The shoulder of a rover's sampling arm turns on one shaft, driven at both ends by toothed sectors. Please design the shaft.

Positions are from its middle, the same on both sides. The arm's hub reaches to 26 mm and has a 10 mm bore and a keyway for a 3 x 3 x 36 key. The arm's side plates, with 10 mm reamed bores, follow to 30 mm. Disc springs and a brake disc of 10.2 mm bore float on the shaft from 30 to 37 mm. Plain flanged bushes of 10.04 mm bore carry the shaft from 40 to 47 mm. The sectors, bore 10 mm, sit from 47.2 to 68 mm, each on a 3 x 3 x 10 key centred at 58 mm. An M4 screw and a washer hold each sector on. All keyways point the same way.

Each sector brings 3.75 N m in use and 12 N m at stall. It swings through 43°, outdoors in dust. Two a year.

Everything on this shaft has a bore of 10 mm or slightly more and slides on from the ends, so it is one plain diameter, 9.98 mm, ground over its whole 136 mm. Shoulders would block assembly; hub, bushes and sectors locate each other instead. Stainless 303 cuts well and doesn't rust in the dry bushes.

Three key seats, 3 mm wide and 1.8 mm deep, lie in one line, so both sectors stand at the same angle to the arm. The shaft is round, so the seats' side walls are only 1.56 mm high. In use a short key presses on its seat with 750 N / (7 x 1.56 mm) = 69 MPa. At stall it is 220 MPa, close to the steel's yield, which is acceptable only for moments.

Each end has an M4 thread, 14 mm deep, for the sector's screw. It runs under the short key seat with 1.2 mm of metal between them. That is the shaft's weak spot.

CAD program (build123d, mm):

```python
"""Shoulder shaft."""

from build123d import *

TAPPED = {3: 9, 4: 14, 5: 16, 6: 19}  # depth of blind tapped holes
LEAD = 0.5
SLIP = 0.02
KEYS = {3: (10, 1.8, 1.4), 4: (12, 2.5, 1.8), 5: (16, 3, 2.3)}  # DIN 6885: length, depth in the shaft, depth in the hub
HORN_Z = 17
FINE_W = 5
CHEEK_X = 40
CHEEK_T = 6
SHOULDER_D = 10
SECTOR_X = CHEEK_X + CHEEK_T + HORN_Z + FINE_W  # outer face of sectors and pinions
SHOULDER_KEY_X = 58
HUB_KEY_L = 36
HIGH = (Align.CENTER, Align.CENTER, Align.MAX)


def level(z):
    return Plane.XY.offset(z)


def underside(z):
    """A face that looks down, with x as in the piece (so y runs the other way)."""
    return Plane((0, 0, z), (1, 0, 0), (0, 0, -1))


def half_section(*rows):
    """Sketch for a revolve about Z, from rows of (diameter, z) or (diameter, z, chamfer)."""
    spots, points = [Vector(row[0] / 2, row[1]) for row in rows], []
    for k, (row, spot) in enumerate(zip(rows, spots)):
        beside = spots[k - 1], spots[(k + 1) % len(rows)]
        points += [spot + (other - spot).normalized() * row[2] for other in beside] if len(row) > 2 else [spot]
    with BuildSketch(Plane.XZ) as sketch:
        with BuildLine():
            Polyline(*points, close=True)
        make_face()
    return sketch.sketch


def holes(d, depth, at, face, mouth=0):
    """Holes from a face into the piece; mouth: the diameter of their countersink."""
    with Locations(face):
        with Locations(*at):
            Cylinder(d / 2, depth, align=HIGH, mode=Mode.SUBTRACT)
            if mouth:
                Cone(d / 2, mouth / 2, (mouth - d) / 2, align=HIGH, mode=Mode.SUBTRACT)


def keyseat(width, shaft, z, length=None):
    """Sketch of a round-ended keyseat on the +x side of a shaft, at its floor."""
    with BuildSketch(Plane.YZ.offset(shaft / 2 - KEYS[width][1])) as sketch:
        with Locations((0, z)):
            SlotOverall(length or KEYS[width][0], width, rotation=90)
    return sketch.sketch


d = SHOULDER_D - SLIP
with BuildPart() as shaft:
    revolve(half_section((0, -SECTOR_X), (d, -SECTOR_X, LEAD), (d, SECTOR_X, LEAD), (0, SECTOR_X)), Axis.Z)
    holes(4, TAPPED[4], [(0, 0)], level(SECTOR_X))
    holes(4, TAPPED[4], [(0, 0)], underside(-SECTOR_X))
    for end in (1, -1):
        extrude(keyseat(3, SHOULDER_D, end * SHOULDER_KEY_X), 3, mode=Mode.SUBTRACT)
    extrude(keyseat(3, SHOULDER_D, 0, HUB_KEY_L), 3, mode=Mode.SUBTRACT)

result = shaft.part
```
